Background: the front casters of a robotic mower swivel freely, and drop 10 mm when somebody lifts the nose. That drop stops the blades, so it must never stick. This part is the caster's vertical pivot.

Heights are measured up from the face inside the fork on which the part bears.

- Fork: 14 mm of nylon with a 7.75 mm bore; no turning or slipping in it.
- Two plastic bushes of 8 mm bore, at 14 to 24 mm and 30.5 to 40.5 mm. They tighten slightly when wet.
- A ring magnet, 20 x 8 x 5 mm, rides with its lower face at 51.4 mm, fixed both ways. Its support also ends the drop on the upper bush.
- Within 7 mm of the pivot's axis, the caster's tread stays at least 7 mm below the datum face.
- Worst load: 105 N backward and 54 N upward at the wheel's axle, 54 mm below the lower bush and 20 mm behind.
- Wet grass; 40,000 a year.

Free fall comes first, so the shank is 7.8 mm and not 8: it keeps play in the bushes when they swell. The worst load bends it at the lower bush with 105 x 54 + 54 x 20 = 6,750 N mm. On 7.8 mm that is 145 MPa, below the roughly 205 MPa at which soft 304 stainless yields.

A head 13 mm across and 2.6 mm thick bears inside the fork and clears the tread. It takes only 7 mm of wire to form, less than one diameter, so a single blow of cold heading does it. A knurl under the head bites into the fork's bore.

Two grooves, 7 mm across and 0.95 mm wide, take E-clips. These are listed for shafts from 8 mm, so their hold on 7.8 mm must be tested. The lower clip sits 10 mm above the upper bush and ends the drop; the upper one shuts the magnet in. The grooves are rolled, like the knurl, so nothing needs turning at 40,000 a year. The stem ends 3 mm above the upper groove's lower edge.

The model, in CadQuery:

```python
"""Caster stem."""

import cadquery as cq

GROUND = 10  # the ground's height on the scale of BRACKET_Z; the stem's own heights start at the ground
CASTER_DROP = 10
BRACKET_Z = 124.5

CROWN_Z = 75
STEM_D = 7.8
STEM_CLIP = BRACKET_Z + 1 + CASTER_DROP - GROUND
STEM_GROOVE, LIFT_MAGNET = (7, 0.95), (20, 8, 5)  # for a DIN 6799 clip; a ring magnet lies between two of them
STEM_CLIPS = (STEM_CLIP, STEM_CLIP + STEM_GROOVE[1] + LIFT_MAGNET[2] + 0.1)
STEM_TOP = STEM_CLIPS[1] + 3


def make_caster_stem():
    """z = 0 is the ground under the caster; the face inside the fork, from which the brief measures, lies at CROWN_Z, 75 mm up.
    The stem is knurled under the head, where it is pressed into the fork; the knurl isn't drawn."""
    r = STEM_D / 2
    stem = (
        cq.Workplane("XZ")
        .polyline([(0, CROWN_Z - 2.6), (6.5, CROWN_Z - 2.6), (6.5, CROWN_Z), (r, CROWN_Z), (r, STEM_TOP - 0.4), (r - 0.4, STEM_TOP), (0, STEM_TOP)])
        .close()
        .revolve(360, (0, 0, 0), (0, 1, 0))
    )
    groove_d, groove_width = STEM_GROOVE
    for z in STEM_CLIPS:
        groove = cq.Workplane("XY", origin=(0, 0, z)).circle((STEM_D + 1) / 2).circle(groove_d / 2).extrude(groove_width)
        stem = stem.cut(groove)
    return stem


result = make_caster_stem()
```
